When a finger presses one end of a long keycap, this part must pull the other end down with it. With x along the cap from the part's middle, y toward the front and z up from the switch plate, the cap carries it in two lugs, 2 mm thick, at x = ±8.8 mm, with eyes 1.8 mm wide and 1.5 mm high, crossed by an upright 1 mm slit that is open below to let the part snap in, centred at y = 5.2, z = 10 mm; the case holds it under two hooks, 2.4 mm wide, at the same x, leaving a gap from z = 3 to 4.8 mm over y = −5 to −0.4 mm. The cap travels 3.5 mm; at worst 10 N lands 18 mm from the middle, and one lug may then lag the other by 1 mm. Six go into each keyboard, 1.2 million a year, for dry indoor use.

A bent wire does this in one piece: a bar turning in the lugs, two arms, and two toes sliding under the hooks. The cap then tilts only as far as the play in eyes and hooks, the bar's twist and the arms' flexing allow.

The worst press puts 10 x 18 / 17.6 = 10.2 N on each lug. On a lever of up to 8.8 mm that is 90 N mm of torque. In 1.6 mm stainless wire it gives about 110 MPa and lets one lug lag by about 0.4 mm, plus 0.1 mm as the arms flex and 0.2 mm of hook play. The eyes add 0.25 mm, since the wire can rise or sink 0.13 mm in each before it meets the slit's edges. That makes about 0.95 mm, only just within the 1 mm allowed. Wire of 1.2 mm would lag by 1.2 mm through the bar's twist alone.

The span is 24 mm. Bends of 1.7 mm radius end at x = 10.3 mm, so they clear the lugs and hooks. Toes reach 4.8 mm inward, 0.4 mm past each hook. The arms are 9.1 mm long, the distance from eye to hook at rest, and the toes slide back about 2 mm per stroke. All bends share one plane and one radius, which suits a wire former.

CAD program (CadQuery, mm):

```python
"""Short stabiliser, drawn flat: the origin is the middle of the bar's axis, and the arms point to -Y.

In the keyboard the origin lies at y = 5.2, z = 10 mm, and at rest the arms slope 42 degrees down to the toes.
"""

from math import hypot
import cadquery as cq

WALL = 2
PLAY = 0.2
FILM_T = 0.1
SHEET_T = 0.7
SHEET_Z = 3 * FILM_T
WELL_Z = SHEET_Z + SHEET_T
WELL_FLOOR = WELL_Z + WALL
WIRE_D = 1.6
WIRE_BEND = 1.7
WIRE_TOE = 4.8
SPANS = {"Short stabiliser": 24, "Shift stabiliser": 40, "Space stabiliser": 96}
BAR_Y, BAR_Z, TOE_Y, TOE_Z = 5.2, 10, -1.6, WELL_FLOOR + (WIRE_D + PLAY) / 2
WIRE_ARM = hypot(BAR_Y - TOE_Y, BAR_Z - TOE_Z)
span = SPANS["Short stabiliser"]

path = (
    cq.Workplane("XY")
    .moveTo(WIRE_TOE - span / 2, -WIRE_ARM)
    .lineTo(WIRE_BEND - span / 2, -WIRE_ARM)
    .tangentArcPoint((-WIRE_BEND, WIRE_BEND))
    .lineTo(-span / 2, -WIRE_BEND)
    .tangentArcPoint((WIRE_BEND, WIRE_BEND))
    .lineTo(span / 2 - WIRE_BEND, 0)
    .tangentArcPoint((WIRE_BEND, -WIRE_BEND))
    .lineTo(span / 2, WIRE_BEND - WIRE_ARM)
    .tangentArcPoint((-WIRE_BEND, -WIRE_BEND))
    .lineTo(span / 2 - WIRE_TOE, -WIRE_ARM)
    .wire()
)

result = (
    cq.Workplane("YZ", origin=(WIRE_TOE - span / 2, -WIRE_ARM, 0))
    .circle(WIRE_D / 2)
    .sweep(path)
)
```
